- Limits the swing of a suspension arm both ways. It is fixed in the arm and meets a rubber-covered pin that stands on the vehicle's frame.
- Pin: 34 mm over its rubber, which covers 4 to 52 mm from the frame's face.
- Two kinds of arm use the same piece. In one the pin is 61 mm from the pivot and the swing 16°; in the other 70 mm and 14°. The rubber should touch at both ends of each swing.
- Arm plate: mild steel, 8 or 13 mm thick, with a hole cut to suit.
- Load: 1.6 kN on one side, when the spring holds a hanging arm down.
- Room: 70 mm across, because a wheel passes close by.
- Wet and muddy.
- 600 a year in all.

The swing sets the bore. Seen from the arm, the pin moves along a chord of 2 × 61 × sin 8° = 17.0 mm in one arm and 2 × 70 × sin 7° = 17.1 in the other. Adding the 34 mm rubber gives 51, so one ring serves both arms if its centre lies midway.

A length of 40 mm spreads the load along the rubber and stays within its 48 mm. The ends are chamfered by 1 mm so that they don't cut it.

The outside is 60, a wall of 4.5. As a free ring it bends with 1,600 × 27.75 / π = 14 N m on 40 × 4.5² / 6 = 135 mm³, or 105 MPa, and the arm's plate stiffens it further. S235 yields at 235 and welds straight into that plate. The ring is turned from tube.

The part in FreeCAD (millimetres):

```python
"""Stop ring."""

import FreeCAD as App
import Part
from FreeCAD import Vector

STOP_RING = (51, 60, 40)


def make_ring(bore, outside, width, edge=0):
    """A plain ring from z = 0 upward; edge: the chamfer at its ends, inside and out."""
    ring = Part.makeCylinder(outside / 2, width).cut(Part.makeCylinder(bore / 2, width))
    if edge:
        ring = ring.makeChamfer(edge, [e for e in ring.Edges if isinstance(e.Curve, Part.Circle)])
    return ring


result = make_ring(*STOP_RING, edge=1)
Part.show(result)
```
